A case for the pneumatic controls of a lifting arm bolts to the edges of two head plates by four M8 screws, 235 × 300 mm apart about the middle of its back, and holds a valve plate on four pressed standoffs at 228 × 190; valves and hoses reach 182 mm above and below the middle and 154 forward. From the same middle, hoses in 28 mm grommets leave the back at (-42, 122) and (±92, 165) and the floor 135 forward, a 12 mm valve neck passes the floor at -110 and 145 forward, and the right wall carries a 4 kg air tank by two M8 screws 200 apart, 80 forward, with its 30 mm port 130 below the middle. Strips welded inside the open front, reaching 12 mm into it and standing 18 mm proud, carry a door; 60 are needed a year, for oily indoor air.

The contents weigh a few kilograms and everything is fixed by screws or pressed parts, so this is a sheet box: one blank of 1.5 mm DC01, laser-cut with all its holes, four walls folded up, the door's strips welded in, and only then powder-coated, since welding would burn the coat. At 60 a year no press tool pays, and the laser places every hole for free.

The height is 400 mm: valves and hoses need 364, and the rest is room for the folds and for fingers. A width of 280 puts the M8 screws, 235 apart, inside the side walls with space for their heads. The walls are 168 deep, so hoses that reach 154 stay behind the door's strips.

The folds have an inner radius of one sheet thickness. The walls stop 3 mm short of each corner, which lets the press brake fold all four without the bends running into each other. The holes for M8 are 9 mm.

CAD program (build123d, mm):

```python
"""Cabinet."""

from build123d import *

HEAD_INSIDE = 110
HEAD_T = 15
CABINET_W = 280
CABINET_H = 400
CABINET_DEEP = 186
SHEET_T = 1.5
CABINET_SCREWS = 300
LIP_PROUD = 18
TRIM_AT = (-110, 145)
TANK_DEEP = 80
TANK_SCREWS = 200
TANK_PORT_Y = -130
TANK_HOLE = 32
GROMMET_HOLE = 28
STANDOFF_D = 7.1
STANDOFFS = (228, 190)
BUNDLE_AT, FEED_AT, LIFT_HOSES_AT = (-42, 122), (0, 135), (92, 165)  # holes for hoses
CLEAR = {5: 5.5, 6: 6.6, 8: 9, 10: 11, 12: 13.5, 16: 17.5, 20: 22}
DOWN = (Align.CENTER, Align.CENTER, Align.MAX)
X, Y, Z = Vector(1, 0, 0), Vector(0, 1, 0), Vector(0, 0, 1)
BOTH = (-1, 1)


def facing(at, way, x=None):
    """A place whose z points that way."""
    return Location(Plane(Vector(at), x_dir=x or (Y if abs(Vector(way).X) > 0.9 else X), z_dir=way))


def outline(*corners):
    """A polygon through (x, y); a third number rounds that corner."""
    with BuildSketch() as shape:
        area = sum(a[0] * b[1] - b[0] * a[1] for a, b in zip(corners, corners[1:] + corners[:1]))
        Polygon(*[c[:2] for c in (corners if area > 0 else corners[::-1])], align=None)
        for x, y, radius in (c for c in corners if len(c) == 3):
            fillet(shape.vertices().sort_by_distance((x, y, 0))[0], radius)
    return shape.sketch


def blind(d, depth, *places):
    with Locations(*places):
        Cylinder(d / 2, depth, align=DOWN, mode=Mode.SUBTRACT)


def grid(width, height):
    return [(sx * width / 2, sy * height / 2) for sx in BOTH for sy in BOTH]


def tray(width, height, deep):
    """Sheet with four edges folded up."""
    t = SHEET_T
    with BuildPart() as sheet:
        for turn, long, wide in ((0, width, height), (90, height, width)):
            with BuildSketch(Plane.XZ.rotated((0, 0, turn))):
                add(outline((-long / 2, deep), (-long / 2, 0, 2 * t), (long / 2, 0, 2 * t), (long / 2, deep),
                            (long / 2 - t, deep), (long / 2 - t, t, t), (t - long / 2, t, t), (t - long / 2, deep)))
            extrude(amount=wide / 2 - 2 * t, both=True)
    return sheet.part


def cabinet_holes():
    """(wall, diameter, place on it): on the back x and y, on the other walls the way along and the depth."""
    return [*[("back", CLEAR[8], spot) for spot in grid(2 * HEAD_INSIDE + HEAD_T, CABINET_SCREWS)],
            *[("back", STANDOFF_D, spot) for spot in grid(*STANDOFFS)],
            ("back", GROMMET_HOLE, BUNDLE_AT), ("floor", GROMMET_HOLE, FEED_AT), *[("back", GROMMET_HOLE, (s * LIFT_HOSES_AT[0], LIFT_HOSES_AT[1])) for s in BOTH],
            ("floor", 12.5, TRIM_AT), ("far", TANK_HOLE, (TANK_PORT_Y, TANK_DEEP)),
            *[("far", CLEAR[8], (s * TANK_SCREWS / 2, TANK_DEEP)) for s in BOTH]]


def on_wall(wall, spot):
    """The outside of the cabinet there, z outward."""
    a, b = spot
    return {"back": facing((a, b, 0), -Z), "floor": facing((a, -CABINET_H / 2, b), -Y), "roof": facing((a, CABINET_H / 2, b), Y), "far": facing((CABINET_W / 2, a, b), X)}[wall]


with BuildPart() as cabinet:
    add(tray(CABINET_W, CABINET_H, CABINET_DEEP - LIP_PROUD))
    for wall, d, spot in cabinet_holes():
        blind(d, SHEET_T, on_wall(wall, spot))

result = cabinet.part
```
